Sixteen screw pockets, each 13.5 mm wide, surround a seam in a robot arm, and this part covers them. It sits in a step on the seam's ring that is 147 mm in diameter and 10 mm wide. On one side the step ends at a shoulder of 150 mm diameter; on the other it is open, and a housing turns past 0.5 mm beyond its edge. The cover should lie level with the shoulder and must never touch the housing. A mechanic takes it off without tools and puts it back at each joint change. It meets hands, cleaning cloths and traces of grease, indoors from 0 to 50 °C. With two in every arm, 2,000 are needed a year.

A stretched rubber ring holds without screws or glue, and a mechanic can peel it off with a fingernail. NBR withstands the grease. Compression moulding suits a plain ring of this size.

The section is a simple rectangle, 10 mm wide and 1.5 mm thick. The thickness equals the depth of the step, (150 − 147) / 2, so the band ends up level with the shoulder. The width fills the step and no more, which keeps the 0.5 mm to the turning housing.

Unstretched, the inside measures 142.6 mm. On the 147 mm step the band is therefore about 3% longer than at rest, and 5% on the way over the shoulder. This holds it against the ring and pulls it flat across the pockets, yet one person can roll it over the shoulder. The stretch is 4.4 mm in diameter. An ordinary moulding tolerance of ±1.3 mm can take part of it, and at 50 °C the rubber grows about 0.6 mm more than the aluminium ring, so at least 2.5 mm is left. A stretch of only 1%, or 1.4 mm, could be used up by these two, and the band could then sit loose and creep across the 0.5 mm to the housing. It has no lip or rib, so it can't be fitted the wrong way round.

The model, in FreeCAD, shows the band unstretched:

```python
"""Large band. Drawn free: it is stretched onto its ring, and then lies flush. Its grip keeps it clear of the housing that turns."""

import FreeCAD as App
import Part
from FreeCAD import Vector

r = 75
ring = 8  # bright part of the seam ring
collar = 18  # its whole height

BAND = 1.5
BAND_GRIP = 2.2  # a side: more than moulding tolerance and warmth can take

outer = r - BAND_GRIP
foot = Vector(0, 0, ring)
band = Part.makeCylinder(outer, collar - ring, foot).cut(Part.makeCylinder(outer - BAND, collar - ring, foot))

result = band
Part.show(result)
```
